Four uprights form a frame that carries a 12 kg control box beside a robot's column. Each one stands on a 40 mm wide beam and ends under a 40 mm corner block, 500 mm higher. An M8 screw comes up through the beam on the post's axis and enters it by about 18 mm; another comes down from the corner block and enters by 14 mm. Cross rails meet the posts 210 and 440 mm above the beam at the front, and 415 mm at the rear. Their angle brackets take M8 screws, and the fitter must be able to shift them to suit the box. The box's weight acts about 150 mm in front of the posts. Dry indoor hall, 600 posts a year.

The rails have to move up and down, so a row of fixed holes won't do. A 40 × 40 mm extruded profile with an 8 mm groove in each face takes a bracket at any height on any side, and it matches the width of beam and corner block.

The load is small: 12 kg × 9.81 × 0.15 m is 18 N m, shared by the two front posts. The post would tip about the edge of its foot, 20 mm from the screw on its axis, so 9 N m pulls on that M8 screw with 450 N, which is little for it.

The post is sawn to 500 mm from 6063 profile. Its core hole is 6.8 mm, the tapping size for M8, so both ends are threaded without drilling. The threads are 22 mm deep, which takes the 18 mm screw with room to spare. There are no cross holes, so a post can go in any corner and either way up. Anodising finishes it.

The model, in FreeCAD:

```python
"""Frame post."""

import FreeCAD as App
import Part
from FreeCAD import Vector

TAP_DRILL = {8: 6.8}
PROFILE, PROFILE_R, SLOT, SLOT_LIP, SLOT_DEPTH, END_THREAD = 40, 4, 8.2, 4.5, 12.25, 22
HALF = PROFILE / 2
FRAME_POST_L = 500

bar = Part.makeBox(PROFILE, PROFILE, FRAME_POST_L, Vector(-HALF, -HALF, 0))
bar = bar.makeFillet(PROFILE_R, [e for e in bar.Edges if abs(e.CenterOfMass.z - FRAME_POST_L / 2) < 1e-6])

half = [(HALF + 1, SLOT / 2), (HALF - SLOT_LIP, SLOT / 2), (HALF - SLOT_LIP, 10.5), (HALF - 7, 10.5), (HALF - SLOT_DEPTH, 5.25)]
points = [Vector(x, y, 0) for x, y in half + [(x, -y) for x, y in half[::-1]]]
groove = Part.Face(Part.makePolygon(points + points[:1])).extrude(Vector(0, 0, FRAME_POST_L))
cuts = [groove.rotated(Vector(0, 0, 0), Vector(0, 0, 1), a) for a in (0, 90, 180, 270)]

bore = Part.makeCylinder(TAP_DRILL[8] / 2, FRAME_POST_L)
for z in (0, FRAME_POST_L - END_THREAD):
    bore = bore.fuse(Part.makeCylinder(8 / 2, END_THREAD, Vector(0, 0, z)))
cuts.append(bore.removeSplitter())

spacing = PROFILE - 10
for x in (-spacing / 2, spacing / 2):
    for y in (-spacing / 2, spacing / 2):
        cuts.append(Part.makeBox(4.6, 4.6, FRAME_POST_L, Vector(x - 4.6 / 2, y - 4.6 / 2, 0)))

for tool in cuts:
    bar = bar.cut(tool)

result = bar.removeSplitter()
Part.show(result)
```
